- Two upright cheek plates carry the foot of a slewing boom. This part ties them together behind the boom.
- The cheeks are 12 thick and 280 long at the foot, and their inner faces are 100 apart. They stand on a flat base plate, which is the height datum.
- The boom's pivot lies 559 above the base. The boom's end sweeps a 50 radius round it.
- A lifting cylinder fills the fork in front of the pivot's vertical line, so only the rear is free. There the cheeks reach about 78 to 95 behind that line.
- Load: if the boom's tip meets an obstacle at its full reach of 4.2 m, about 830 N sideways at pivot height, either way, and with it the slew drive's 3,500 N m of twist about the upright axis.
- Rain and wash water must run off. 12 a year.

The sideways push makes 830 × 0.559 = 460 N m at the base. Alone, each cheek would lean about its thin side. A plate between them, welded down both long edges and along the base, works in shear and makes them move together.

The twist is the larger load, but the cheeks take it in their strong planes. One is pushed forward and the other back at the pivot, with 3,500 / 0.112 = 31 kN each. That makes 31 × 0.559 = 17.5 kN m at each foot, or about 111 MPa in a section of 12 × 280, which S355 bears.

I laser-cut it as a plain rectangle of 8 mm S355, 100 mm wide to fit the gap and 449 mm high. It needs no bends or holes. Its top stops 110 mm below the pivot. Set 62 mm behind the pivot's line, it then keeps more than 70 mm from the boom's turning end. There it also stands inside the cheeks' rear edges, which leaves a corner for the outer fillet welds.

The front of the fork stays open for the cylinder, and water runs out that way.

The model, in CadQuery:

```python
"""Turret web. z is counted from the ground: the base plate's top is at 981 and the pivot at 1540.
x = 0 is the middle of the plate's thickness, not the pivot's line."""

import cadquery as cq

PEDESTAL_Z = (470, 930)
THRUST_T = 6
COLLAR_Z = PEDESTAL_Z[1] + THRUST_T
TURRET_Z, TURRET_T = COLLAR_Z + 25, 20
SHOULDER_Z = 1540
FORK_GAP = 100

bottom, top = TURRET_Z + TURRET_T, SHOULDER_Z - 110

result = (
    cq.Workplane("XY", origin=(0, 0, bottom))
    .box(8, FORK_GAP, top - bottom, centered=(True, True, False))
)
```
